Two of these carry a tilting tray above a cart's deck, one on each side.

Requirements, with heights from the deck's top face:
1. Hold an M4 pivot screw at 48.5 mm, square to the bracket's face. The two screws share one axis, so location matters.
2. On the inner face, a bush flange of 11 mm bears round that screw.
3. A metal angle, 34 mm wide and 18 mm high, stands against the inner face at the bottom. One M4 bolt joins it to the bracket at 11.7 mm. The bracket's base stands on the deck, which reaches under its whole width.
4. Thickness is limited to 6 mm by the pivot screw's length.
5. The tray and a full cup weigh about 4 N; a knock at the top may reach 50 N, square to the face. When the tilting drive stalls, the pivot screw pushes along the face with up to 85 N.
6. Indoors. Two a year.

Bending from the sideways knock governs, since the weight is trivial and the drive's push meets the bracket edgewise. That moment grows toward the deck, so the bracket is a triangle: 51 mm wide at the base, closing to a 6.3 mm radius round the pivot. The drive's push also tries to turn the bracket about its one bolt, with 85 × (48.5 − 11.7) = 3,128 N mm. The base stops that: its corner, 25.5 mm to the side, presses on the deck with 123 N.

It is 5 mm thick. If the knock pushes outward, the bolt at 11.7 mm holds the bracket, and the moment there is 50 × (54.8 − 11.7) = 2,155 N mm. With 42 mm of width less the hole, that is 14 MPa taken as a solid plate, well under PETG's strength.

It is printed flat on its inner face. The bending stress then runs along the layers, and the face that meets the angle and the bush is the flat one. Both holes are 4.2 mm, close on their M4 screws, and the base stands on the deck, so the pivot stays where it is drawn. The outer edges have a 0.5 mm chamfer.

The model, in FreeCAD:

```python
"""Tray bracket, lying on its inner face (z = 0); y is the height above the deck's top face."""

import math

import FreeCAD as App
import Part
from FreeCAD import Vector

PIVOT_HOLE = 4.2  # close on an M4 pivot
LEAD_IN = 0.4
PIVOT_W = 11
YOKE_Z = (21, 27)
DECK_T = 2
DECK_UNDER = PIVOT_W + YOKE_Z[1]
DECK_TOP = DECK_UNDER + DECK_T
DECK_WING = (25.5, 51.5)
TRAY_W = 88.5
BRACKET_T = 5
BRACKET_TIP = 6.3
BRACKET_BOLT = 11.7  # above the deck


def polar(radius, angle):
    return radius * math.cos(math.radians(angle)), radius * math.sin(math.radians(angle))


def tangent_point(radius, x, y):
    """Where a line from (x, y) touches a circle about the origin, on its +x side."""
    turn = math.degrees(math.acos(radius / math.hypot(x, y)))
    return polar(radius, math.degrees(math.atan2(y, x)) - math.copysign(turn, y))


def rod(d, z0, z1):
    return Part.makeCylinder(d / 2, z1 - z0, Vector(0, 0, z0))


def bore(d, z0, z1, lead=(0, 0)):
    """A hole along z, with a lead-in chamfer at its lower and upper mouth."""
    hole = rod(d, z0, z1)
    if lead[0]:
        hole = hole.fuse(Part.makeCone(d / 2 + lead[0], d / 2, lead[0], Vector(0, 0, z0)))
    if lead[1]:
        hole = hole.fuse(Part.makeCone(d / 2, d / 2 + lead[1], lead[1], Vector(0, 0, z1 - lead[1])))
    return hole


height, half = TRAY_W - DECK_TOP, DECK_WING[0]
x, y = tangent_point(BRACKET_TIP, half, -height)
left, right = Vector(-x, height + y, 0), Vector(x, height + y, 0)
sides = Part.makePolygon([left, Vector(-half, 0, 0), Vector(half, 0, 0), right])
tip = Part.Arc(right, Vector(0, height + BRACKET_TIP, 0), left).toShape()
profile = Part.Face(Part.Wire(sides.Edges + [tip]))
bracket = profile.extrude(Vector(0, 0, BRACKET_T))
top_edges = [e for e in bracket.Edges if abs(e.CenterOfMass.z - BRACKET_T) < 1e-6]
bracket = bracket.makeChamfer(0.5, top_edges)
for hole_y in (height, BRACKET_BOLT):
    hole = bore(PIVOT_HOLE, 0, BRACKET_T, (LEAD_IN, 0))
    bracket = bracket.cut(hole.translated(Vector(0, hole_y, 0)))

result = bracket.removeSplitter()
Part.show(result)
```
